- An open flow channel for a bead filter, watched from above and from the side.
- Datum: centre of the underside; Y runs along the channel, outlet at −Y.
- Section: 86 mm at the floor, 88 mm at the mouth, 100 mm deep, with lightly rough sides.
- Liquid: water-based, 55 mm deep, 2 l/min; no spill at 8° of lengthwise tilt.
- Filter: a 38 mm foot bonded at the centre, with a socket 7.5 × 4 × 1.7 mm, long side across.
- Bead basket at the outlet: 84.5 × 49 mm. Its 17.5 mm lip must lie below the floor's level.
- Diffuser at the inlet: 84.5 × 68 × 2 mm, lifts out; its blank target is 27 mm over the floor.
- Ports: M16 hose tails with 13 mm of thread, 26 mm collars and 16 × 2.5 mm O-rings.
- Stage: M3 screws at (±54.5, ±87); 4 mm pegs, 2.5 mm high, at (−54.5, −35) and (54.5, 45). A recess 95 mm wide and 19 mm deep runs from Y −52 to the outlet end.
- 20 a year.

One clear resin print leaves only the two ports to seal and can be watched from the side. It grows from its outlet end, so that floor and banks build up in small layers.

The floor is 3 mm thick and the banks about 2.3 to 3.7 mm, with four buttresses a side. Over a length of 220 mm, end walls 74 mm high hold the liquid up to atan(19 / 106) = 10°. Shallow ridges along the banks make the roughness.

At the outlet a well 50 mm long and 18 mm deep puts the basket's lip 0.5 mm under the floor. Its underside fits the stage's recess. The outlet port lies in the well; the inlet faces the diffuser's target at 27 mm.

Each port has a 3 mm pad with a recess 1.9 mm deep, which squeezes the O-ring by 24 %. Ribs 3 mm apart guide the diffuser.

A 7 × 3.5 mm key places the filter. One peg gets a round hole and the other a slot, so that printing errors don't bind. A filling line and a flow arrow stand on each bank.

The part in FreeCAD (millimetres):

```python
"""Channel."""

import math

import FreeCAD as App
import Part
from FreeCAD import Vector

LEAD_IN = 0.4
KEY_L, KEY_W, KEY_H = 7, 3.5, 1.2  # locates the foot on the channel floor
FLOOR_W, MOUTH_W = 86, 88
CHANNEL_DEPTH = 100
COVE_R = 3
BANK_EDGE_R = 1.5
BANK_RIDGES, BANK_RIPPLE = 18, 0.25  # the banks' roughness as even lengthwise ridges
BANKS_W, RIM_W, RIM_T = 93, 100, 3
BUTTRESSES, BUTTRESS_PITCH, BUTTRESS_T = 4, 44, 2  # a side
CHIP_L, FLOOR_T = 220, 3
LIQUID_DEPTH = 55  # below the filter's top, so that no bead goes over it
END_WALL_T, END_WALL_H = 4, 74  # keep the liquid in at a tilt of 10 degrees
WELL_L, WELL_DEPTH = 50, 18  # before the outlet: the basket's tray, two beads deep, lies under the floor's level
OUTLET_H, INLET_H = -4, 27  # over the floor: the outlet is in the well, the inlet is at half the depth
PORT_PAD_D, PORT_PAD_T, PORT_HOLE_D = 30, 3, 16.6  # for an M16 x 1.5 bulkhead fitting
SEAL_RECESS_D, SEAL_RECESS_DEPTH = 22.4, 1.9  # squeezes the O-ring by a quarter
GUIDE_T, GUIDE_OUT, GUIDE_H = 2, 3, 60  # the ribs that the diffuser stands between
SLIDE_PLAY = 0.5  # a side, at basket and diffuser
MARK_L, MARK_W, MARK_T = 26, 2, 0.8  # filling line and flow arrow on each bank
ARROW_HEAD_R, ARROW_H = 5, 30
FLANGE_W, FLANGE_L = 118, 190
FLANGE_X, CHIP_SCREW_Y, CHIP_HOLE_D = 54.5, 87, 4  # line of screws and pegs
PEG_D = 4
PEG_PLAY = 0.6
FRONT_PEG_Y, REAR_PEG_Y = -35, 45  # unlike, so that the channel goes on one way only
DIFFUSER_T = 2
DIFFUSER_GAP = 11
HOUSING_CORNER_R = 3

X, Y, Z = Vector(1, 0, 0), Vector(0, 1, 0), Vector(0, 0, 1)


def corners(x, y):
    """The four places at plus and minus x and y."""
    return [(i * x, j * y) for i in (-1, 1) for j in (-1, 1)]


CHIP_SCREWS = corners(FLANGE_X, CHIP_SCREW_Y)
PEGS = [(-FLANGE_X, FRONT_PEG_Y), (FLANGE_X, REAR_PEG_Y)]
END_Y = CHIP_L / 2 - END_WALL_T
PORT_FACE_Y = CHIP_L / 2 + PORT_PAD_T
PORTS = [(-1, OUTLET_H), (1, INLET_H)]  # the end, and the height over the floor
DIFFUSER_Y = END_Y - DIFFUSER_GAP - DIFFUSER_T / 2


def ripples(start, end, ridges, height):
    """A row of tangent arcs from start to end, which begins and ends with a ridge on its left."""
    arcs = 2 * ridges - 1
    step = (end - start) * (1 / arcs)
    left = Vector(-step.z, 0, step.x).normalize()
    edges = []
    for k in range(arcs):
        middle = start + step * (k + 0.5) + left * (-height if k % 2 else height)
        edges.append(Part.Arc(start + step * k, middle, start + step * (k + 1)).toShape())
    return edges


def quarter(start, corner, end):
    """The quarter circle that rounds a square corner."""
    centre = start + end - corner
    return Part.Arc(start, centre + (corner - centre) * math.sqrt(0.5), end).toShape()


def prism(points, way):
    """A polygon, extruded."""
    return Part.Face(Part.makePolygon(points + points[:1])).extrude(way)


def edges_along(shape, axis, z):
    """The straight edges along an axis with their middle at height z."""
    return [
        e for e in shape.Edges
        if isinstance(e.Curve, (Part.Line, Part.LineSegment))
        and e.tangentAt(e.FirstParameter).cross(axis).Length < 1e-6
        and abs(e.CenterOfMass.z - z) < 1e-6
    ]


def slot(length, width, height):
    """An upright slot along x, centred on the origin."""
    r = width / 2
    c = length / 2 - r
    outline = Part.Wire([
        Part.LineSegment(Vector(-c, -r, 0), Vector(c, -r, 0)).toShape(),
        Part.Arc(Vector(c, -r, 0), Vector(c + r, 0, 0), Vector(c, r, 0)).toShape(),
        Part.LineSegment(Vector(c, r, 0), Vector(-c, r, 0)).toShape(),
        Part.Arc(Vector(-c, r, 0), Vector(-c - r, 0, 0), Vector(-c, -r, 0)).toShape(),
    ])
    return Part.Face(outline).extrude(Vector(0, 0, height))


top, bank_x, rim_x = FLOOR_T + CHANNEL_DEPTH, BANKS_W / 2, RIM_W / 2
within_banks = (MOUTH_W + BANKS_W) / 4

# Floor and banks, with a rim along their tops
y = -CHIP_L / 2
cove_from, cove_to = Vector(FLOOR_W / 2 - COVE_R, y, FLOOR_T), Vector(FLOOR_W / 2, y, FLOOR_T + COVE_R)
rim_from, rim_to = Vector(MOUTH_W / 2, y, top - BANK_EDGE_R), Vector(MOUTH_W / 2 + BANK_EDGE_R, y, top)
back_from, back_to = Vector(rim_x - BANK_EDGE_R, y, top), Vector(rim_x, y, top - BANK_EDGE_R)
outline = Part.makePolygon([
    back_to,
    Vector(rim_x, y, top - RIM_T),
    Vector(bank_x, y, top - RIM_T - (rim_x - bank_x)),
    Vector(bank_x, y, 0),
    Vector(0, y, 0),
    Vector(0, y, FLOOR_T),
    cove_from,
]).Edges
outline.append(quarter(cove_from, Vector(FLOOR_W / 2, y, FLOOR_T), cove_to))
outline += ripples(cove_to, rim_from, BANK_RIDGES, BANK_RIPPLE)
outline.append(quarter(rim_from, Vector(MOUTH_W / 2, y, top), rim_to))
outline.append(Part.LineSegment(rim_to, back_from).toShape())
outline.append(quarter(back_from, Vector(rim_x, y, top), back_to))
half = Part.Face(Part.Wire(outline)).extrude(Vector(0, CHIP_L, 0))
channel = half.fuse(half.mirror(Vector(0, 0, 0), X)).removeSplitter()

# Round the corners that a hand meets
side = Part.makeBox(FLANGE_W, CHIP_L, top, Vector(-FLANGE_W / 2, -CHIP_L / 2, 0))
side = side.makeFillet(2 * HOUSING_CORNER_R, edges_along(side, X, top))
channel = channel.common(side)

# Flanges, and buttresses from them to the rims
flanges = Part.makeBox(FLANGE_W, FLANGE_L, FLOOR_T, Vector(-FLANGE_W / 2, -FLANGE_L / 2, 0))
flanges = flanges.makeFillet(HOUSING_CORNER_R, edges_along(flanges, Z, FLOOR_T / 2))
added = [flanges]
for k in range(BUTTRESSES):
    y = (k - (BUTTRESSES - 1) / 2) * BUTTRESS_PITCH - BUTTRESS_T / 2
    buttress = prism([
        Vector(within_banks, y, FLOOR_T),
        Vector(FLANGE_W / 2, y, FLOOR_T),
        Vector(rim_x, y, top - RIM_T),
        Vector(within_banks, y, top - RIM_T),
    ], Vector(0, BUTTRESS_T, 0))
    added += [buttress, buttress.mirror(Vector(0, 0, 0), X)]

# End walls
for y in (-CHIP_L / 2, END_Y):
    wall = Part.makeBox(2 * within_banks, END_WALL_T, FLOOR_T + END_WALL_H, Vector(-within_banks, y, 0))
    added.append(wall.makeFillet(BANK_EDGE_R, edges_along(wall, X, FLOOR_T + END_WALL_H)))
channel = channel.multiFuse(added).removeSplitter()

# Well for the basket
outside = Part.makeBox(BANKS_W, END_WALL_T + WELL_L + FLOOR_T, WELL_DEPTH, Vector(-bank_x, -CHIP_L / 2, -WELL_DEPTH))
outside = outside.makeFillet(COVE_R + FLOOR_T, edges_along(outside, Y, -WELL_DEPTH))
inside = Part.makeBox(FLOOR_W, WELL_L, WELL_DEPTH + COVE_R, Vector(-FLOOR_W / 2, -END_Y, FLOOR_T - WELL_DEPTH))
inside = inside.makeFillet(COVE_R, edges_along(inside, Y, FLOOR_T - WELL_DEPTH))
channel = channel.fuse(outside).removeSplitter().cut(inside)

# Ports: pad, hole, and the O-ring's recess
for way, height in PORTS:
    face, inward = Vector(0, way * PORT_FACE_Y, FLOOR_T + height), Vector(0, -way, 0)
    channel = channel.fuse(Part.makeCylinder(PORT_PAD_D / 2, PORT_PAD_T, face, inward))
    channel = channel.cut(Part.makeCylinder(PORT_HOLE_D / 2, PORT_PAD_T + END_WALL_T, face, inward))
    channel = channel.cut(Part.makeCylinder(SEAL_RECESS_D / 2, SEAL_RECESS_DEPTH, face, inward))

# Guides for the diffuser, chamfered to lead it in
added = []
for x in (-within_banks, FLOOR_W / 2 - GUIDE_OUT):
    for i in (-1, 1):
        y = DIFFUSER_Y + i * (DIFFUSER_T + 2 * SLIDE_PLAY + GUIDE_T) / 2 - GUIDE_T / 2
        guide = Part.makeBox(within_banks - FLOOR_W / 2 + GUIDE_OUT, GUIDE_T, FLOOR_T + GUIDE_H, Vector(x, y, 0))
        added.append(guide.makeChamfer(2 * LEAD_IN, edges_along(guide, X, FLOOR_T + GUIDE_H)))

# Filling line, and an arrow that points with the flow
for x in (-bank_x - MARK_T, bank_x - MARK_T):
    for z in (FLOOR_T + LIQUID_DEPTH, FLOOR_T + ARROW_H):
        added.append(Part.makeBox(2 * MARK_T, MARK_L, MARK_W, Vector(x, BUTTRESS_PITCH - MARK_L / 2, z - MARK_W / 2)))
    head = Vector(x, BUTTRESS_PITCH - MARK_L / 2, FLOOR_T + ARROW_H)
    angles = [math.radians(a) for a in (180, 300, 60)]
    added.append(prism(
        [head + Vector(0, ARROW_HEAD_R * math.cos(a), ARROW_HEAD_R * math.sin(a)) for a in angles],
        Vector(2 * MARK_T, 0, 0),
    ))

# Key for the filter's foot
key = slot(KEY_L, KEY_W, KEY_H)
key = key.makeChamfer(LEAD_IN, [e for e in key.Edges if abs(e.CenterOfMass.z - KEY_H) < 1e-6])
added.append(key.translated(Vector(0, 0, FLOOR_T)))
channel = channel.multiFuse(added).removeSplitter()

# In the flanges: the screws' holes, and a hole and a slot for the stage's pegs
holes = [Part.makeCylinder(CHIP_HOLE_D / 2, FLOOR_T, Vector(x, y, 0)) for x, y in CHIP_SCREWS]
holes.append(Part.makeCylinder((PEG_D + PEG_PLAY) / 2, FLOOR_T, Vector(PEGS[0][0], PEGS[0][1], 0)))
peg_angle = math.degrees(math.atan2(PEGS[1][1] - PEGS[0][1], PEGS[1][0] - PEGS[0][0]))
peg_slot = slot(PEG_D + 3 * PEG_PLAY, PEG_D + PEG_PLAY, FLOOR_T)
peg_slot.Placement = App.Placement(Vector(PEGS[1][0], PEGS[1][1], 0), App.Rotation(Z, peg_angle))
holes.append(peg_slot)
channel = channel.cut(holes)

result = channel.removeSplitter()
Part.show(result)
```
